A finger joint turns on this part, 600 of which are needed a year. Take the joint's mid-plane as datum.

The moving link's nylon hub is centred on it, 7.2 mm long with a 4.0 mm bore and a 0.3 mm bevel at the one mouth where this part enters. On each side stands a nylon cheek with a 3.9 mm bore, running from 3.85 to 6.9 mm out. A cover closes each bore at 6.9 mm and must carry no load.

The part must stay still in the cheeks while the hub swings up to 90° on it, dry, with as little wobble as will run freely. The hub presses on it with up to 383 N. It meets sweat and washing. The whole finger has to stay light, so grams count here.

One plain diameter can do both jobs: 3.97 mm is 0.07 tight in the cheeks and has 0.03 of play in the hub. It can therefore be turned in one pass, in stainless 303 for the sweat.

At 13.6 mm long it stops 0.1 mm short of each cover. A 0.3 mm chamfer at both ends leads it into the bores and leaves 2.65 mm bearing in each cheek. The 383 N load then gives 18 MPa on the nylon there.

A 2 mm hole runs right through. It takes out a quarter of the steel but only 6% of the bending strength, since the middle of a round bar does little in bending. The stress is about 660 N mm / 5.75 mm³ = 115 MPa, below the 190 MPa at which annealed 303 may yield.

CAD program (FreeCAD, mm):

```python
"""Pivot pin."""

import FreeCAD as App
import Part
from FreeCAD import Vector

LEAD_IN = 0.3
PIN_D, PIN_BORE, PIN_LENGTH = 3.97, 2, 13.6  # hollow to keep the finger light, and as long as the caps allow

base = Vector(0, 0, -PIN_LENGTH / 2)
pin = Part.makeCylinder(PIN_D / 2, PIN_LENGTH, base)
pin = pin.makeChamfer(LEAD_IN, [e for e in pin.Edges if isinstance(e.Curve, Part.Circle)])
pin = pin.cut(Part.makeCylinder(PIN_BORE / 2, PIN_LENGTH + 2, base - Vector(0, 0, 1)))

result = pin
Part.show(result)
```
